The right leg of our dinosaur toy has a hollow fin with a 1.5 wall, and the fin's edge needs a red, glassy strip with a few louvre lines. It's trim and carries no load, but small fingers will pick at it.

The fin's edge has a window. In side view, with x forward from the rear axle and z up from the floor, it follows the edge from (42.4, 68) to the corner at (49.2, 70.3) and down to (58.1, 55.1). These points hold at y 39, with the corner taken as sharp. The fin's faces lean out by 3.1° toward the panel, so its edge lies 0.1 further out at y 37 and 0.4 at y 32, and the corner is rounded to a radius of 1. Across the toy it runs from y 32, where it is open, to y 37, measured outward from the middle. Its walls widen by 3.5° toward the open side, where a flat panel closes the leg at y 32 afterwards.

Indoor use, 200,000 a year.

Clear red and tough means polycarbonate, tinted and injection moulded. The lens is a strip bent once at the fin's corner and 4.9 wide. It slides in from the open side before the panel goes on. Its ends have the window's 3.5° taper, which leads it in. Seated, it keeps 0.06 of gap at each end for the cement, so it can sit up to 0.06 off centre, which doesn't matter on trim. Cement holds it, and the panel behind stops it from backing out.

The strip is about 1.65 thick: the fin's own wall plus 0.15, by which it stands proud. A flush lens would show every small error as a step. At the bend the lens's outer edge is rounded to a radius of 1.15, about the same centre as the fin's radius of 1, so it stands 0.15 proud there too. A sharp edge would stand 0.48 proud there, a corner for small fingers to catch. Three louvre grooves, 0.8 wide and 0.35 deep, cross the long side at 2.2 pitch. They run in the direction in which the lens leaves its mould, so they need no slide.

The part in CadQuery (millimetres):

```python
"""Right fin lens, in its place on the toy. Here y runs to the left, so the lens lies at negative y."""

import math
import cadquery as cq

WALL = 1.5
SHUT_OFF = 3.5                 # degrees: where the mould's halves close on each other
BOND = 0.08                    # gap between the lens and the panel behind it
LEG_Y = 32
FIN = [(30.5, 50), (37.1, 66.3), (49.2, 70.3), (61.1, 50)]     # at y = -39; 0.7 wider all round at y = -26
FIN_DRAFT = math.degrees(math.atan2(0.7, 39 - 26))
FIN_LOUVRES = (55.8, 58, 60.2)       # heights of the grooves in the fin's lens
FIN_LENS, FIN_LENS_Y = [(41.5, 76), (43, 63), (54, 52.5), (66, 60), (52, 78)], 37
GAP = 0.06                     # between the lens and the edge of its window


def fin(proud):
    """The fin's drafted walls, moved outward by proud."""
    return (
        cq.Workplane("XZ", origin=(0, -26, 0))
        .polyline(FIN).close()
        .offset2D(0.7 + proud / math.cos(math.radians(FIN_DRAFT)), "intersection")
        .extrude(39 - 26, taper=FIN_DRAFT)
    )


def fin_window():
    """The lens's outline, from the panel behind it to its outer end; it narrows outward."""
    back, front = LEG_Y + BOND, FIN_LENS_Y - GAP
    spread = (front - back) * math.tan(math.radians(SHUT_OFF))
    return (
        cq.Workplane("XZ", origin=(0, -back, 0))
        .polyline(FIN_LENS).close()
        .offset2D(spread - GAP, "intersection")
        .extrude(front - back, taper=SHUT_OFF)
    )


# 0.15 proud of the fin all round: its corner's radius of 1 becomes 1.15 at the lens's bend
skin = fin(0.15).edges(">Z").fillet(1.15)

louvres = (
    cq.Workplane("XZ", origin=(0, -30, 0))
    .pushPoints([(58, z) for z in FIN_LOUVRES])
    .rect(12, 0.8)
    .extrude(8)
    .cut(fin(-0.2))
)

result = skin.cut(fin(-WALL)).intersect(fin_window()).cut(louvres)
```
